One shin shape is to serve both legs of a poseable robot figure, so 200 are needed a year. With the knee axis as datum, the thigh above has a fork with a 10.8 mm slot, whose roof is 9.3 mm up and whose outer cheek carries a 0.4 mm friction ring; the thigh's rounded rear corner reaches 10.1 mm from the axis, and the knee bends 92 degrees back. The ankle axis is 42 mm below. The foot's two walls stand 25.3 mm apart there and carry 13 mm bosses, 19.8 mm apart, one with a 0.4 mm friction ring. The foot has to slide on from below, over its bosses. Its floor is 12 mm below the ankle axis, and the shin leans 15 degrees forward over it. It also leans 36 degrees back, where its end lands flat on a ridge that rises from that floor to 9.8 mm below the axis. At both joints an M3 screw comes from the leg's outer side and must find its thread in the shin, pulling with 100 N. The figure weighs up to 250 g and looks armoured.

The same piece must take its screws from the left on one leg and from the right on the other. So both pivots have a plain 4 mm hole right through, alike from both ends, and a brass M3 insert is pressed in from whichever side is the inner one.

I print it in PA12 powder, on its side, so that the eyes come out round and the rubbing faces flat. The knee tongue is 10 mm wide and rounded to 6 mm, so its end turns within 8.8 mm of the axis. With the knee bent right back, the tongue's rear face rises to 9.1 mm, which is still 0.2 mm under the fork's roof. The body starts 10.3 mm below the knee axis, just clear of the thigh.

At the ankle the body is 24.5 mm wide, but the rubbing faces are 19 mm apart. Channels 13.8 mm wide run down from them to the open end, and the foot's bosses slide up these. A 10 mm hub ties the ankle hole across the hollow inside. The skin is 1.5 mm thick, but 1.3 mm at the two rounded top edges, and a bevelled guard stands 5.5 mm proud in front.

CAD program (CadQuery, mm):

```python
"""Shin. A shell with the knee tongue above and a bevelled guard in front."""

import cadquery as cq

WALL, ROOF_WALL = 1.5, 2.5  # skin, and the roof of the hollow under the knee tongue
GAP, LEAD = 0.4, 0.4  # between free faces; lead-in on holes
INSERT_D = 4
TONGUE_W, ANKLE_W = 10, 19
ANKLE_HUB_R = 5  # round the insert
ANKLE_BOSS_R = 6.5  # of the bosses on the foot's walls
SHIN_L, SHIN_W, SHIN_D, SHIN_TOP, SHIN_END, SHIN_R = 42, 24.5, 17.5, -10.3, -50.5, 3.5
TONGUE_TOP, TONGUE_R = 6.3, 6
GUARD_W, GUARD_FACE_W, GUARD_H, GUARD_TOP, GUARD_BEVEL = 19, 8.5, 5.5, -24.3, 5.5
SIDES = {"right": -1, "left": 1}


def mirrored(half):
    """The points of one half and their mirror images."""
    return half + [(-u, v) for u, v in reversed(half) if u]


def tongue_bore(width):
    """The insert's hole through a tongue, along x; it is alike from both sides, so one piece serves both limbs."""
    r, end = INSERT_D / 2, width / 2
    return (
        cq.Workplane("XY")
        .polyline([(-end, 0), (-end, r + LEAD), (LEAD - end, r), (end - LEAD, r), (end, r + LEAD), (end, 0)])
        .close()
        .revolve(360, (0, 0, 0), (1, 0, 0))
    )


channel = ANKLE_BOSS_R + GAP

shin = (
    cq.Workplane("XY", origin=(0, 0, SHIN_END))
    .box(SHIN_W, SHIN_D, SHIN_TOP - SHIN_END, centered=(True, True, False))
    .edges("|Y and >Z")
    .fillet(SHIN_R)
)
tongue = (
    cq.Workplane("XY", origin=(0, 0, SHIN_TOP))
    .box(TONGUE_W, SHIN_D, TONGUE_TOP - SHIN_TOP, centered=(True, True, False))
    .edges("|X and >Z")
    .fillet(TONGUE_R)
)
guard = (
    cq.Workplane("XZ", origin=(0, -SHIN_D / 2, 0))
    .polyline(mirrored([(GUARD_W / 2, GUARD_TOP), (GUARD_W / 2, SHIN_END)]))
    .close()
    .workplane(offset=GUARD_H)
    .polyline(mirrored([(GUARD_FACE_W / 2, GUARD_TOP - GUARD_BEVEL), (GUARD_FACE_W / 2, SHIN_END)]))
    .close()
    .loft(ruled=True)
)
shin = shin.union(tongue).union(guard)

# open below, with a hub across for the ankle's insert
hollow = (
    cq.Workplane("XY", origin=(0, 0, SHIN_END))
    .rect(SHIN_W - 2 * WALL, SHIN_D - 2 * WALL)
    .extrude(SHIN_TOP - ROOF_WALL - SHIN_END)
)
guard_hollow = (
    cq.Workplane("XY", origin=(0, WALL - SHIN_D / 2, SHIN_END))
    .polyline(mirrored([(GUARD_W / 2 - WALL / 2, 0), (GUARD_FACE_W / 2 - WALL / 2, -GUARD_H)]))
    .close()
    .extrude(GUARD_TOP - GUARD_BEVEL - WALL - SHIN_END)
)
hollow = hollow.union(guard_hollow)
for s in SIDES.values():
    hollow = hollow.cut(
        cq.Workplane("YZ", origin=(s * (ANKLE_W / 2 - WALL), 0, -SHIN_L))
        .rect(SHIN_D, 2 * (-SHIN_END - SHIN_L))
        .extrude(s * SHIN_W / 2)
    )
hub = cq.Workplane("YZ", origin=(0, 0, -SHIN_L)).circle(ANKLE_HUB_R).extrude(ANKLE_W / 2, both=True)
shin = shin.cut(hollow.cut(hub))

for s in SIDES.values():  # channels that let the foot's bosses slide up to the ankle
    shin = shin.cut(
        cq.Workplane("YZ", origin=(s * ANKLE_W / 2, 0, -SHIN_L - channel))
        .slot2D(4 * channel, 2 * channel, 90)
        .extrude(s * SHIN_W / 2)
    )

shin = shin.cut(tongue_bore(TONGUE_W))
shin = shin.cut(tongue_bore(ANKLE_W).translate((0, 0, -SHIN_L)))

result = shin
```
